Four braces tie a drone's landing legs together, and each needs a joint on its leg. The leg is a plain tube of 30 mm outside diameter that must not be drilled here. The brace ends in a flat tongue 6 mm thick with a hole for an M5 bolt, whose axis lies 31 mm from the leg's axis and square to it. The tongue reaches 9 mm past the bolt toward the leg, and the brace arrives 18.7° off square to the leg, in the tongue's own plane. A landing at twice the loaded weight pulls about 270 N along the brace. The joint must not slide on the leg, and it stands in mud and fertiliser. Production needs 1,600 a year.

One M5 bolt has to hold the brace and grip the leg, so the part is a slit ring with two ears. Its outline is constant along the leg, which suits a 6061-T6 extrusion sawn to 34 mm; the bore, the slit and the bolt hole are machined.

The bore is 30.12 mm. The ring needs to close by only about π × 0.12 = 0.4 mm to grip the tube. The slit is 7.1 mm wide and has 1.1 mm to go before it meets the 6 mm tongue, so the leg is clamped first and the tongue second. This needs a true bore: an extruded one can come out 0.3 mm larger, and the ring would then have to close by π × 0.42 = 1.3 mm, and would stop on the tongue with the leg still loose. So the profile is extruded with a 29 mm hole, which is bored to size.

The ring's wall is just under 4 mm and each ear about 5 mm thick, with 4 mm fillets between them where the bolt bends the ears. The slit runs the full length, which lets the tongue swing to its 18.7°. Anodising protects the surface.

The part in FreeCAD (millimetres):

```python
"""Brace clamp. A slit ring: the brace's bolt draws it shut on the leg before the slit closes on the brace's tongue."""

import math

import FreeCAD as App
import Part
from FreeCAD import Vector

LEG_D = 30
CLIP_RING_D = 38
CLIP_RING_L = 34
EYE_X = 31
TONGUE_T = 6
CLEAR = {3: 3.4, 4: 4.5, 5: 5.5, 6: 6.6, 8: 9, 12: 12.5, 20: 20.5}

FORK_HALF, FORK_END, SLIT = TONGUE_T / 2 + 5.5, EYE_X + 10, TONGUE_T + 1.1
BRACE_CLAMP_HOLE = Part.makeCylinder(CLEAR[5] / 2, 2 * FORK_HALF + 1, Vector(EYE_X, FORK_HALF, 0), Vector(0, -1, 0))


def brace_clamp_section():
    """The outline of the ring and its fork, with rounded corners."""
    ring_r, root_r, end_r = CLIP_RING_D / 2, 4, 2

    # The root fillet touches the ring and the fork's side
    center_y = FORK_HALF + root_r
    center = Vector(math.sqrt((ring_r + root_r) ** 2 - center_y ** 2), center_y, 0)
    to_ring = center * (-1 / (ring_r + root_r))
    on_ring = center + to_ring * root_r
    on_fork = Vector(center.x, FORK_HALF, 0)
    root_mid = center + (to_ring + Vector(0, -1, 0)).normalize() * root_r

    side_end = Vector(FORK_END - end_r, FORK_HALF, 0)
    corner_mid = side_end + Vector(end_r * math.sqrt(0.5), end_r * (math.sqrt(0.5) - 1), 0)
    face_end = Vector(FORK_END, FORK_HALF - end_r, 0)

    def low(p):
        return Vector(p.x, -p.y, 0)

    curves = [
        Part.Arc(low(on_ring), low(root_mid), low(on_fork)),
        Part.LineSegment(low(on_fork), low(side_end)),
        Part.Arc(low(side_end), low(corner_mid), low(face_end)),
        Part.LineSegment(low(face_end), face_end),
        Part.Arc(face_end, corner_mid, side_end),
        Part.LineSegment(side_end, on_fork),
        Part.Arc(on_fork, root_mid, on_ring),
        Part.Arc(on_ring, Vector(-ring_r, 0, 0), low(on_ring)),
    ]
    return Part.Face(Part.Wire([c.toShape() for c in curves]))


section = brace_clamp_section()
section.translate(Vector(0, 0, -CLIP_RING_L / 2))
clamp = section.extrude(Vector(0, 0, CLIP_RING_L))
bore = Part.makeCylinder(LEG_D / 2 + 0.06, CLIP_RING_L + 2, Vector(0, 0, -CLIP_RING_L / 2 - 1))
slit = Part.makeBox(FORK_END + 1, SLIT, CLIP_RING_L + 2, Vector(0, -SLIT / 2, -CLIP_RING_L / 2 - 1))
clamp = clamp.cut(bore).cut(slit).cut(BRACE_CLAMP_HOLE)

result = clamp
Part.show(result)
```
